Design the rotating carrier for a welding-wire spool. The wire and the steel spool are live at welding voltage; the aluminium spindle must stay insulated from them.

Along the level spindle, 0 is the spool's inner face and outward is positive.
- Spool: 15.7 kg, bore Ø50.5, 103 wide, with a Ø10 drive hole at radius 44.5 in the inner face.
- Spindle: journal Ø36. A Ø42 collar ends at −3 and takes end thrust.
- Four fixed screw heads around the collar reach out to Ø66 and up to −4.
- A plastic drum wall lies behind, its surface at −10.
- A fixed keeper starts at 97. A brake ring, squeezed to 3 mm, sits between it and your part.

The feeder pulls the wire, so the spool turns slowly and often stops. Dry, dusty. 300 a year.

One plastic sleeve can be bearing, insulator and seat at once. Acetal runs dry on aluminium and doesn't conduct, so I turn the hub from acetal tube. The load is small: 154 N on a 36 × 97 mm bearing is 0.04 MPa.

The sleeve is Ø50.3 to let the spool slide on, with a 36.2 bore. That leaves 7 mm of acetal between live spool and spindle. It ends at 94, so the brake ring fills the 3 mm to the keeper.

A flange of Ø104 × 8 stops the spool at its inner face. Its back is recessed to Ø70, 5 mm deep. There the hub runs against the collar at −3, and the fixed screw heads pass with 1 mm to spare. Here only 3 mm of acetal lie between the live spool and those screws, which hold the spindle. That is the thinnest insulation in the part, and still ample for welding voltage.

For the drive I tap M4 through the flange at radius 44.5. The head of a plain cap screw, Ø7, enters the spool's Ø10 hole. So the spool carries the hub round, and the brake on the hub's end holds the spool too.

The part in FreeCAD (millimetres):

```python
"""Spool hub, its axis along z and outward up. The spool's inner face, 0 in the brief, is at z = 146."""

import FreeCAD as App
import Part
from FreeCAD import Vector

LEAD_IN = 0.5
JOURNAL_D = 36
COLLAR = (42, -143)
SPOOL = (300, 50.5, 103)
SPOOL_Y = -146
DRIVE_PIN = (44.5, 0)
REEL_D, REEL_END, REEL_FLANGE = SPOOL[1] - 0.2, -240, (104, 70, 8)  # the spool's hub; flange: diameter, recess, thickness
REEL_BACK = -SPOOL_Y - REEL_FLANGE[2]

flange_r, recess_r = REEL_FLANGE[0] / 2, REEL_FLANGE[1] / 2
reel_r, bore_r = REEL_D / 2, (JOURNAL_D + 0.2) / 2

# The profile of a turned piece with its square outer corners chamfered: (radius, height)
profile = [
    (recess_r, REEL_BACK + LEAD_IN),
    (recess_r + LEAD_IN, REEL_BACK),
    (flange_r - LEAD_IN, REEL_BACK),
    (flange_r, REEL_BACK + LEAD_IN),
    (flange_r, -SPOOL_Y - LEAD_IN),
    (flange_r - LEAD_IN, -SPOOL_Y),
    (reel_r, -SPOOL_Y),
    (reel_r, -REEL_END - LEAD_IN),
    (reel_r - LEAD_IN, -REEL_END),
    (bore_r + LEAD_IN, -REEL_END),
    (bore_r, -REEL_END - LEAD_IN),
    (bore_r, -COLLAR[1] + LEAD_IN),
    (bore_r + LEAD_IN, -COLLAR[1]),
    (recess_r, -COLLAR[1]),
]
points = [Vector(r, 0, z) for r, z in profile]
face = Part.Face(Part.makePolygon(points + points[:1]))
hub = face.revolve(Vector(0, 0, 0), Vector(0, 0, 1), 360)

pin_hole = Part.makeCylinder(4 / 2, REEL_FLANGE[2] + 2, Vector(*DRIVE_PIN, REEL_BACK - 1))
hub = hub.cut(pin_hole)

result = hub
Part.show(result)
```
